We need the wall of a hollow column that carries a robot arm. Two identical pieces, one turned half round, enclose it.

Take the floor as datum. The column stands on a plate 20 mm thick and 780 x 750 mm. It carries a top plate of 630 x 600 mm, whose underside is 1,172 mm up. Both plates are centred on the column, which must be joined to each of them from outside, all round. Six anchors stand on the floor plate in two rows, 355 mm either side of the centre along the 780 mm length, and a socket must get on to them.

The arm weighs about 560 kg, tilts the column with up to 6,500 N m and twists it with 4,000 N m. It stands indoors in a dusty hall. Yearly need: 3,000.

The column has to be stiff and easy to weld, so I make it a closed box from two U-shaped shells in S235 sheet. Each is laser cut and takes two bends; the legs of the pair butt at mid-side, which leaves only two upright seams.

The shell is 1,152 mm high, the gap between the plates. It is 587 mm wide outside with legs 308.5 mm deep, so the box measures 617 x 587 mm. That leaves a 6.5 mm ledge under the top plate for the fillet weld, and 46.5 mm from the wall to the anchors' centres.

The sheet is 5 mm. For a box about 600 mm square the section modulus is 4/3 x 600² x 5 = 2.4 million mm³, so 6,500 N m gives under 3 MPa. Strength doesn't decide the wall. The inside bend radius is 25 mm.

The model, in FreeCAD:

```python
"""Pedestal shell.

The column's height lies along y, and y = 0 is the shell's mid-height, 596 mm above the floor. The legs point along +z.
"""

import FreeCAD as App
import Part
from FreeCAD import Vector

PEDESTAL_H = 1200
PEDESTAL_W = 630
PEDESTAL_TOP = 28
FLOOR_T = 20
SHELL_T = 5
SHELL_X, SHELL_Y = PEDESTAL_W / 2 - 9, PEDESTAL_W / 2 - 24  # middle line: leg ends in z, legs at +-x
SHELL_WIDTH = PEDESTAL_H - PEDESTAL_TOP - FLOOR_T
SHELL_RADIUS = 25  # inside the bends


def block(shift, radius):
    """A block bounded by the middle line moved outwards by shift, with its two bends rounded."""
    half = SHELL_Y + shift
    box = Part.makeBox(2 * half, SHELL_WIDTH, SHELL_X + shift, Vector(-half, -SHELL_WIDTH / 2, -shift))
    bends = [e for e in box.Edges if abs(e.CenterOfMass.y) < 1e-6 and abs(e.CenterOfMass.z + shift) < 1e-6]
    return box.makeFillet(radius, bends)


outside = block(SHELL_T / 2, SHELL_RADIUS + SHELL_T)
inside = block(-SHELL_T / 2, SHELL_RADIUS)
shell = outside.cut(inside)

result = shell
Part.show(result)
```
